The last gear of a toy car's gearbox also has to carry the road wheel. Datum: the gear's inner face, Z outward.

- Driven by a nylon pinion: 10 teeth, module 0.5, 20 degrees, profile shift +0.3, 10.5 mm away, Z -0.4 to 3.1; ratio 3.2.
- Outer bearing: plain bore 5.66 across, Z 3.4 to 6.1.
- Inner bearing: takes a 2.5 mm steel pin, 16 long, that turns with this part and starts at Z -10.
- Another gear turns on that pin, up to Z -0.1.
- Road wheel: common hobby bore, for a 5.4 mm shaft with flats 3.7 apart, pushed on from Z 14.5 to 6.5 and kept on by a 1.7 mm tapping screw.
- Loads: 21 N on the tread at Z 22.5; 0.079 N m stalled.
- Number: 6,000 a year.

Gear and shaft are one acetal moulding, so no joint between them has to pass the torque. The ratio gives 32 teeth; at stall they see 0.079 / 0.008 = 10 N over a width of 2.6 mm.

The outer bearing is only 2.7 mm long and can't hold the wheel upright alone. The steel pin is pressed 6 mm deep into the gear with 0.07 mm of interference, and the two make one axle with supports 16 mm apart.

Outside the housing the acetal carries the load by itself. It is weakest where the flats begin: 21 x 16 / 10.4 mm³ = 32 MPa, about half of yield.

A collar 7 mm across stops on the bearing's face with 0.2 mm of play. The flats run 8 mm with half a degree of draft. A pilot hole of about 1.3 mm takes the screw. The gate lies in a well in the inner face, where its stub can't touch the next gear.

The part in CadQuery (millimetres):

```python
"""Output gear."""

import math
import cadquery as cq

DRAFT = 1
BOX_T = 14
SHAFT_PILOT_D = 1.3
OUTPUT_PIN_D, OUTPUT_PIN_L, OUTPUT_PIN_Z = 2.5, 16, -1.5  # Z from the gearbox's mounting face, 8.5 below the gear's inner face; pressed into the gear, it makes an axle that runs in both bearings
AXLE_PRESS = 0.07
MODULE, PRESSURE_ANGLE, SHIFT, BACKLASH = 0.5, 20, 0.3, 0.08
WHEEL_REACH = 0.1  # the wheels' teeth are that much longer, and stay in mesh when the bores' play is taken up
STAGES = [(10, 30), (14, 28), (12, 30), (10, 32)]
END_PLAY = 0.1
GATE_X, GATE_WELL_D, GATE_WELL_DEPTH = 3.4, 2.4, 0.5  # the stub of the gate lies sunk, clear of the next gear's end
SECOND_Z = 4.4
SECOND_L = 4
OUTPUT_Z, OUTPUT_WHEEL, OUTPUT_COLLAR = SECOND_Z + SECOND_L + END_PLAY, 2.6, 3.2
SHAFT_D, SHAFT_FLATS, SHAFT_OUT, SHAFT_GRIP = 5.4, 3.7, 9, 8  # the usual hobby gearmotor shaft


def gear_outline(teeth, shift):
    """Involute teeth with round roots, the first one on +X."""
    angle = math.radians(PRESSURE_ANGLE)
    pitch_r = MODULE * teeth / 2
    base_r = pitch_r * math.cos(angle)
    tip_r = pitch_r + MODULE * (1 + shift) + (WHEEL_REACH if shift < 0 else 0)
    root_r = pitch_r - MODULE * (1.25 - shift) - (WHEEL_REACH if shift > 0 else 0)
    thickness = MODULE * (math.pi / 2 + 2 * shift * math.tan(angle)) - BACKLASH / 2

    def half_angle(r):
        roll = math.acos(base_r / r)
        return thickness / (2 * pitch_r) + math.tan(angle) - angle - math.tan(roll) + roll

    def polar(r, a):
        return r * math.cos(a), r * math.sin(a)

    foot_r, step = root_r + MODULE / 4, 2 * math.pi / teeth
    middle_r = (base_r + tip_r) / 2
    base_a, middle_a, tip_a = half_angle(base_r), half_angle(middle_r), half_angle(tip_r)
    outline = cq.Workplane("XY").moveTo(*polar(foot_r, -base_a))
    for k in range(teeth):
        a = k * step
        outline = (
            outline.lineTo(*polar(base_r, a - base_a))
            .threePointArc(polar(middle_r, a - middle_a), polar(tip_r, a - tip_a))
            .threePointArc(polar(tip_r, a), polar(tip_r, a + tip_a))
            .threePointArc(polar(middle_r, a + middle_a), polar(base_r, a + base_a))
            .lineTo(*polar(foot_r, a + base_a))
            .threePointArc(polar(root_r, a + step / 2), polar(foot_r, a + step - base_a))
        )
    return outline.close()


def gate_well():
    """In a wheel's flat face, which lies on Z = 0."""
    return cq.Solid.makeCone(GATE_WELL_D / 2, GATE_WELL_D / 2 - 0.2, GATE_WELL_DEPTH, pnt=cq.Vector(GATE_X, 0, 0))


def flatted_round(diameter, flats, z=0):
    """The section of the wheel shaft."""
    r, y = diameter / 2, flats / 2
    x = math.sqrt(r**2 - y**2)
    return (
        cq.Workplane("XY", origin=(0, 0, z))
        .moveTo(-x, -y)
        .lineTo(x, -y)
        .threePointArc((r, 0), (x, y))
        .lineTo(-x, y)
        .threePointArc((-r, 0), (-x, -y))
        .close()
    )


length = BOX_T + SHAFT_OUT - OUTPUT_Z
collar = cq.Workplane("XY").circle(SHAFT_D / 2 + 0.8).extrude(OUTPUT_COLLAR)
neck = cq.Workplane(obj=cq.Solid.makeCone(SHAFT_D / 2 + 0.07, SHAFT_D / 2 + 0.01, length - SHAFT_GRIP))
shaft = (
    flatted_round(SHAFT_D, SHAFT_FLATS, length - SHAFT_GRIP)
    .extrude(SHAFT_GRIP, taper=DRAFT / 2)
    .faces(">Z")
    .edges()
    .chamfer(0.3)
)
pin_bore = (
    cq.Workplane("XY")
    .circle((OUTPUT_PIN_D - AXLE_PRESS) / 2)
    .extrude(OUTPUT_PIN_Z + OUTPUT_PIN_L - OUTPUT_Z)  # pressed on until the pin meets the floor
)

gear = (
    gear_outline(STAGES[3][1], -SHIFT)
    .extrude(OUTPUT_WHEEL)
    .union(collar)
    .union(neck)
    .union(shaft)
    .cut(pin_bore)
    .cut(cq.Workplane(obj=cq.Solid.makeCone(OUTPUT_PIN_D / 2 + 0.3, OUTPUT_PIN_D / 2 - 0.1, 0.4)))
    .cut(cq.Workplane(obj=cq.Solid.makeCone(SHAFT_PILOT_D / 2 - 0.11, SHAFT_PILOT_D / 2 + 0.03, length)))
    .cut(cq.Workplane(obj=gate_well()))
)

result = gear
```
